Blades are what buyers break first, so this cover on a toy quadcopter's rotor must come off from above with one small hand tool. It keeps both blades on their posts.

Datum: rotor axis, z 0 at the tops of the blade posts.

- Hub below: outline 20.5 x 8 mm with round ends. Blade posts are 3 mm across at x ±6.5, each with a 1.1 mm hole, 1.8 deep.
- Centre post: top at z −0.8, 4.3 x 7.6 mm, long side across the hub, cored for a 1.4 mm screw, 4 mm long, with a 2.7 mm head.
- Blade eyes: 6.4 mm across, 0.25 mm lower than their posts; they must swing freely.

At 8,600 rpm each blade pulls outward with about 12 N (0.5 g at 30 mm). We need 400,000 a year, plus spares.

The plate repeats the hub's outline, so nothing sticks out to catch hair. It is moulded in ABS, 1.3 mm thick with a rim 0.3 mm higher.

Two 1 mm dowels drop 1.4 mm into the blade posts. They tie the tops of the posts together, so that the blades' pull is shared between hub and plate. If a dowel took half of the 12 N, its shear would be 6 / 0.785 = 8 MPa. The dowels also stop the plate from turning, which is why a single screw is enough. Their tips are tapered to find the holes.

In the middle, a 4.9 mm cup reaches down 0.8 mm to the centre post. It lets the screw's head sink in while 1 mm of material stays under it. The cup clears the blade eyes by about 0.8 mm.

The part in build123d (millimetres):

```python
"""Hub plate."""

import math
from functools import cache
from build123d import *

WALL = 1.0
PIN_DRAFT = 0.6
CUT = Mode.SUBTRACT
CLEAR_D = 1.6
SINK_D = 3.0
TUBE_D = 4.9
HUB_L = 20.5
HUB_W = 8
HUB_T = 1.3
PIVOT_X = 6.5
CUP_DROP, DOWEL_D, DOWEL_L = 0.8, 1, 1.4


def tan(angle):
    return math.tan(math.radians(angle))


def pin(d, tip, root, draft=PIN_DRAFT):
    """A boss, or the core pin of a hole: d at the tip, growing toward the root."""
    plane = Plane((0, 0, tip), z_dir=(0, 0, root - tip))
    height = abs(root - tip)
    return Solid.make_cone(d / 2, d / 2 + height * tan(draft), height, plane) if draft else Solid.make_cylinder(d / 2, height, plane)


def screw_sink(joint, mouth):
    """Counterbore and clearance hole for a screw that clamps one wall's thickness against the joint."""
    way = math.copysign(1, mouth - joint)
    return pin(SINK_D, joint + way * WALL, mouth) + pin(CLEAR_D, joint - way * 0.5, joint + way * 2, 0)


@cache
def make_hub_plate():
    """One screw from above holds it, so that blades are changed on the aircraft. Its dowels tie the tops of the blade posts."""
    with BuildPart() as plate:
        with BuildSketch():
            SlotOverall(HUB_L, HUB_W)
        extrude(amount=HUB_T + 0.3)
        fillet(plate.edges().group_by(Axis.Z)[-1], 0.3)
        with BuildSketch(Plane.XY.offset(HUB_T)):  # leaves a raised rim
            SlotOverall(HUB_L - 2, HUB_W - 2)
        extrude(amount=1, mode=CUT)
        with GridLocations(2 * PIVOT_X, 0, 2, 1):
            add([pin(DOWEL_D, 0.3 - DOWEL_L, 0.5, 0), pin(DOWEL_D - 0.35, -DOWEL_L, 0.3 - DOWEL_L, 30)])
        add(pin(TUBE_D, -CUP_DROP, 0.5))
        add(screw_sink(-CUP_DROP, HUB_T + 1), mode=CUT)
    return plate.part


result = make_hub_plate()
```
